- Joins a piston rod to three toggle links in an air gripper. 400 a year.
- Datum: the axis, at the height of the link pins; forward is positive.
- Rod: 7.985 mm, comes from the front and ends at +1.0 mm. Its last 1.3 mm is tapered. It has an M4 thread in its end, for a button head screw ISO 7380 M4 × 10, whose head is 7.6 mm across and 2.2 mm high.
- Links at 0/120/240°: 4.0 mm thick, eye radius 3.9 mm, on dowels 4.767 × 9.52 mm at radius 9.44. They rise outward at 8° to 32° and are fitted from the rear.
- Room: between −4.4 and +4.1 mm near the axis, in bays 12 mm wide.
- Nearest moving parts: jaw tails, 3.97 mm in radius, whose centres come to radius 17.04, height +4.82.
- Load: 233 N forward from the rod; up to 660 N through a single link. Greased.

The dowels are pressed in and don't turn here, so 42CrMo4 as sold, at about 30 HRC, is hard enough. The head is milled from flat bar and indexed for three equal arms.

Each arm is as wide as its dowel, 9.52 mm. A 4.25 mm fork leaves two cheeks of 2.6 mm, loaded with 660 / (2 × 2.6 × 4.77) = 27 MPa. The fork's floor lies 4.15 mm from the pin, 0.25 mm clear of the link's eye, and its rear mouth is chamfered to lead the link in.

An 8.0 mm pilot centres the head on the rod. Between rod and screw head lies a 2.6 mm web, through which the M4 screw pulls. The screw head is sunk into the rear face.

Each arm ends 13.3 mm from the axis. Its front corner would reach within 3.85 mm of the jaw tail's centre and strike it, so a 2 mm bevel takes it off.

The part in build123d (millimetres):

```python
"""Link head."""

from math import cos, hypot, radians, sin
from build123d import *

EDGE = 0.3  # edge breaks and lead-ins
JAW_ANGLES = (0, 120, 240)
FORK_W = 4.25
FORK_CLEAR = 4.15
PIN_D = 4.767
PIN_L = 9.52  # 3/8 inch: pressed flush with both cheeks of its fork
PRESS_STEEL = -0.015
HEAD_PIN_R = 9.44
HEAD_ARM_R, HEAD_ARM_W, HEAD_FILLET, HEAD_CORNER = 13.3, PIN_L, 3.2, 0.4
HEAD_BELOW, HEAD_ABOVE, HEAD_SEAT = 3.9, 3.9, 1.0  # its faces and the rod's seat, from the pins
HEAD_BEVEL = 2.0  # clears the jaws' tails
HEAD_FORK_R, HEAD_HOLE_D = HEAD_PIN_R - FORK_CLEAR, 4.3
HEAD_SINK_D = 8.0
HEAD_SINK_DEPTH = 2.3
GUIDE_D = 8.0
UP = (Align.CENTER, Align.CENTER, Align.MIN)


def polar(r, angle):
    return r * cos(radians(angle)), r * sin(radians(angle))


def facing(angle, r, z):
    """A plane at radius r and height z that looks outward; its x points rearward."""
    return Plane(origin=(*polar(r, angle), z), x_dir=(0, 0, -1), z_dir=(*polar(1, angle), 0))


def half_section(points):
    """The half section through (radius, z) points, to be revolved about z."""
    with BuildSketch(Plane.XZ) as section:
        with BuildLine():
            Polyline(*points, close=True)
        make_face()
    return section.sketch


def through(d, length, mouths=(EDGE, EDGE)):
    """The room of a through hole from z = 0 down, chamfered at its upper and lower mouth."""
    upper, lower = mouths
    points = [(0, 0), (d / 2 + upper, 0), (d / 2, -upper), (d / 2, lower - length), (d / 2 + lower, -length), (0, -length)]
    with BuildPart() as room:
        revolve(half_section(list(dict.fromkeys(points))), Axis.Z)
    return room.part


def vee(width, length):
    """The room that a 90 degree cutter leaves below z = 0: so wide at the top, from the origin along +x."""
    with BuildPart() as room:
        with BuildSketch(Plane.YZ):
            Polygon((-width / 2, 0), (0, -width / 2), (width / 2, 0), align=None)
        extrude(amount=length)
    return room.part


def head_outline():
    with BuildSketch() as star:
        with PolarLocations(HEAD_ARM_R / 2, len(JAW_ANGLES)):
            Rectangle(HEAD_ARM_R, HEAD_ARM_W)
        fillet(star.vertices().filter_by(lambda v: hypot(v.X, v.Y) < HEAD_PIN_R), HEAD_FILLET)
        chamfer(star.vertices().filter_by(lambda v: hypot(v.X, v.Y) > HEAD_ARM_R), HEAD_CORNER)
    return star.sketch


ARMS = [Rot(0, 0, a) for a in JAW_ANGLES]

with BuildPart() as head:
    extrude(Pos(0, 0, -HEAD_BELOW) * head_outline(), HEAD_BELOW + HEAD_ABOVE)
    with Locations((0, 0, HEAD_ABOVE)):
        add(through(GUIDE_D, HEAD_ABOVE - HEAD_SEAT, (EDGE, 0)), mode=Mode.SUBTRACT)
    with Locations(Pos(0, 0, -HEAD_BELOW) * Rot(180, 0, 0)):
        CounterBoreHole(HEAD_HOLE_D / 2, HEAD_SINK_D / 2, HEAD_SINK_DEPTH)
    # on each arm: the bevel, the fork with its lead-in from the rear, and the pin hole
    for arm, angle in zip(ARMS, JAW_ANGLES):
        with Locations(arm * Pos(HEAD_ARM_R, -HEAD_ARM_W / 2, HEAD_ABOVE) * Rot(0, 0, 90)):
            add(vee(2 * HEAD_BEVEL, HEAD_ARM_W), mode=Mode.SUBTRACT)
        with Locations(facing(angle, HEAD_FORK_R, 0)):
            Box(2 * HEAD_ARM_R, FORK_W, HEAD_ARM_R, align=UP, mode=Mode.SUBTRACT)
        with Locations(arm * Pos(HEAD_FORK_R + 2 * EDGE, 0, -HEAD_BELOW) * Rot(180, 0, 0)):
            add(vee(FORK_W + 2 * EDGE, HEAD_ARM_R), mode=Mode.SUBTRACT)
        with Locations(arm * Pos(HEAD_PIN_R, HEAD_ARM_W / 2) * Rot(-90, 0, 0)):
            add(through(PIN_D + PRESS_STEEL, HEAD_ARM_W, (EDGE, 0)), mode=Mode.SUBTRACT)

result = head.part
```
